A toy robot's wheel needs a centre that joins a motor shaft, a rubber tyre and a bar bolted across the wheel; there are two per robot, 40,000 a year. From the shaft's end, outward positive: the shaft is 5.4 mm across with flats 3.7 mm apart and an axial bore for a 2.2 mm tapping screw, the robot's side is at −7.5 mm, and the tyre, 57.4 mm in bore when free, has two beads that enclose a seat from −3.5 to +7 mm. The bar sits on two 7 mm spacers that start at +1 mm, held by M4 hexagon bolts 16 mm either side of the axle, whose nuts a child tightens from outside with the heads out of reach, and the drive brings up to 0.15 N m.

The shapes are round, detailed and lightly loaded, which suits moulded ABS at 40,000 a year. The socket is a double D, 6.5 mm deep with a chamfered mouth. At 0.15 N m its flats see about 11 MPa, well within ABS. A 2 mm floor over the shaft's end takes the centre screw, and the hub stops 1 mm short of the robot's side.

The rim is 58.6 mm across, so the tyre is stretched 2 % and grips, and it is 10.5 mm wide to fit between the beads. A 2 mm web, dished 6 mm behind the rim's face, puts the spacers' seats at +1 mm.

The bolt heads cannot be reached, so they sit in hexagon pockets in 11 mm bosses behind the web. Three crush ribs in each pocket keep the bolt from falling out before the nut is on. Six small gussets and a scalloped ledge lie inside the rim.

The part in FreeCAD (millimetres):

```python
"""Hub. z runs outward along the axle from the rim's outer face, so the shaft's end is at z = -7; RIM_X and DECK_HALF are measured from the robot's middle."""

import math
import FreeCAD as App
import Part
from FreeCAD import Vector

GRID = 8
HOLE_D = 4.2
BEND_R = 1.5
DECK_HALF = 42.5
BEAM_SCREW_R = 2 * GRID
SHAFT_D = 5.4
SHAFT_FLATS = 3.7
SHAFT_L = 9
RIM_X, DISH, WEB_T = 60, 6, 2  # the rim's outer face, and how far the web lies behind it
WEB_BACK = -DISH - WEB_T
RIM_R, RIM_L, RIM_T = 29.3, 10.5, 1.8  # the rim lies between the tyre's two beads
LEDGE_R, LEDGE_H, SCALLOPS, SCALLOP_R, SCALLOP_D = 21, 1, 12, 20.5, 8  # the shallow relief inside the rim
GUSSETS, GUSSET_T, GUSSET_L = 6, 1.4, 4.5
HUB_D, HUB_L, HUB_FLOOR, BOSS_D, BOSS_H = 9.4, 13.5, 2, 11, 3
BOLT_FLATS = 7
BOLT_PLAY = 0.25
CRUSH_D, CRUSH_L, CRUSH_GRIP = 1.2, 2.2, 0.15  # three ribs in each pocket grip the head, so that it stays in under about 50 N
SOCKET_Z = DECK_HALF + BEND_R + SHAFT_L - RIM_X
DRAFT = 1
FINE_DRAFT = 0.5
ROOT_R = 0.5
UP, DOWN = Vector(0, 0, 1), Vector(0, 0, -1)


def outline(corners):
    """A face in the XZ plane through corners (x, z) or (x, z, radius)."""
    points = [Vector(c[0], 0, c[1]) for c in corners]
    bends = []
    for i, corner in enumerate(corners):
        p = points[i]
        if len(corner) > 2:
            radius = corner[2]
            u = (points[i - 1] - p).normalize()
            v = (points[(i + 1) % len(points)] - p).normalize()
            half = u.getAngle(v) / 2
            reach = radius / math.tan(half)
            middle = p + (u + v).normalize() * (radius / math.sin(half) - radius)
            bends.append((p + u * reach, middle, p + v * reach))
        else:
            bends.append((p, None, p))
    edges = []
    for i, (start, middle, end) in enumerate(bends):
        edges.append(Part.LineSegment(bends[i - 1][2], start).toShape())
        if middle is not None:
            edges.append(Part.Arc(start, middle, end).toShape())
    return Part.Face(Part.Wire(edges))


def turn(corners):
    """The outline revolved about the z axis."""
    return outline(corners).revolve(Vector(0, 0, 0), UP, 360)


def lean(length, angle=FINE_DRAFT):
    return length * math.tan(math.radians(angle))


def polar(radius, angle, x=0, y=0, z=0):
    a = math.radians(angle)
    return Vector(x + radius * math.cos(a), y + radius * math.sin(a), z)


def rectangle(x1, x2, width, z):
    y = width / 2
    return Part.makePolygon([Vector(x1, -y, z), Vector(x2, -y, z), Vector(x2, y, z), Vector(x1, y, z), Vector(x1, -y, z)])


def hexagon(x, y, z, flats):
    radius = flats / 2 / math.cos(math.radians(30))
    corners = [polar(radius, 60 * i, x, y, z) for i in range(6)]
    return Part.makePolygon(corners + corners[:1])


beam_holes, bore, seat = [(s * BEAM_SCREW_R, 0) for s in (1, -1)], RIM_R - RIM_T, SOCKET_Z + HUB_FLOOR
wall = bore - lean(DISH, DRAFT)

section = [(0, seat), (HUB_D / 2 - 1, seat), (HUB_D / 2, -DISH), (wall, -DISH, WEB_T / 2), (bore, 0), (RIM_R, 0), (RIM_R - lean(RIM_L, DRAFT), -RIM_L),
           (bore - lean(WEB_T, DRAFT), -RIM_L), (wall, WEB_BACK, WEB_T / 2), (HUB_D / 2, WEB_BACK, WEB_T / 2), (HUB_D / 2 - lean(HUB_L + WEB_BACK, DRAFT), -HUB_L), (0, -HUB_L)]
hub = turn(section)

ledge = turn([(LEDGE_R, -DISH), (LEDGE_R + LEDGE_H, LEDGE_H - DISH), (wall - 0.8, LEDGE_H - DISH), (wall + 0.4, LEDGE_H + 1.2 - DISH), (wall + 0.4, -DISH)])
for i in range(SCALLOPS):
    ledge = ledge.cut(Part.makeCone(SCALLOP_D / 2, SCALLOP_D / 2 + 0.6, LEDGE_H + 0.2, polar(SCALLOP_R, 360 / SCALLOPS * i, z=-DISH), UP))
hub = hub.fuse(ledge).removeSplitter()

inset = lean(DISH, DRAFT)
gusset = Part.makeLoft([rectangle(bore - GUSSET_L, bore + 0.5, GUSSET_T, -DISH),
                        rectangle(bore - GUSSET_L + inset, bore + 0.5 - inset, GUSSET_T - 2 * inset, 0)], True, True)
above = Part.makeBox(20, 20, 20, Vector(-10, -10, 0))
above.Placement = App.Placement(Vector(bore - GUSSET_L, 0, LEDGE_H + 0.4 - DISH), App.Rotation(UP, Vector(-1, 0, 1.3))) * above.Placement
gusset = gusset.cut(above)
hub = hub.multiFuse([gusset.rotated(Vector(0, 0, 0), UP, 180 / SCALLOPS + 360 / GUSSETS * i) for i in range(GUSSETS)]).removeSplitter()

boss = turn([(0, WEB_BACK), (BOSS_D / 2 + ROOT_R, WEB_BACK), (BOSS_D / 2, WEB_BACK - ROOT_R), (BOSS_D / 2 - lean(BOSS_H, DRAFT), WEB_BACK - BOSS_H), (0, WEB_BACK - BOSS_H)])
hub = hub.multiFuse([boss.translated(Vector(x, y, 0)) for x, y in beam_holes]).removeSplitter()

for x, y in beam_holes:
    flats = BOLT_FLATS + BOLT_PLAY
    pocket = Part.makeLoft([hexagon(x, y, WEB_BACK, flats),
                            hexagon(x, y, WEB_BACK - 2 * BOSS_H, flats + 2 * lean(2 * BOSS_H, DRAFT))], True, True)
    hub = hub.cut(pocket)
    for angle in (-30, 90, 210):
        spot = polar((BOLT_FLATS + CRUSH_D) / 2 - CRUSH_GRIP, angle, x, y, WEB_BACK)
        tip_r = CRUSH_D / 2 - lean(CRUSH_L, DRAFT)
        rib = Part.makeCone(CRUSH_D / 2, tip_r, CRUSH_L, spot, DOWN)
        tip = Part.makeCone(tip_r, CRUSH_D / 8, BOSS_H - CRUSH_L, spot + DOWN * CRUSH_L, DOWN)
        hub = hub.fuse(rib.fuse(tip))
    hole_r = (HOLE_D + 0.2) / 2
    hub = hub.cut(Part.makeCone(hole_r, hole_r - lean(WEB_T), WEB_T, Vector(x, y, WEB_BACK), UP))

# takes the TT motor's shaft
socket_r, socket_y, spread = (SHAFT_D + 0.1) / 2, (SHAFT_FLATS + 0.1) / 2, lean(HUB_L, 0.6)
socket_end = SOCKET_Z - HUB_L
flat_sides = Part.Face(Part.makePolygon([
    Vector(-SHAFT_D, -socket_y, SOCKET_Z),
    Vector(-SHAFT_D, socket_y, SOCKET_Z),
    Vector(-SHAFT_D, socket_y + spread, socket_end),
    Vector(-SHAFT_D, -socket_y - spread, socket_end),
    Vector(-SHAFT_D, -socket_y, SOCKET_Z),
])).extrude(Vector(2 * SHAFT_D, 0, 0))
socket = Part.makeCone(socket_r, socket_r + spread, HUB_L, Vector(0, 0, SOCKET_Z), DOWN).common(flat_sides)
hub = hub.cut(socket)
hub = hub.cut(Part.makeCone((SHAFT_D + 1) / 2, (SHAFT_D + 1) / 2 - lean(1.3, 45), 1.3, Vector(0, 0, -HUB_L), UP))
hub = hub.cut(Part.makeCylinder(2.5 / 2, HUB_FLOOR, Vector(0, 0, SOCKET_Z), UP))

result = hub.removeSplitter()
Part.show(result)
```
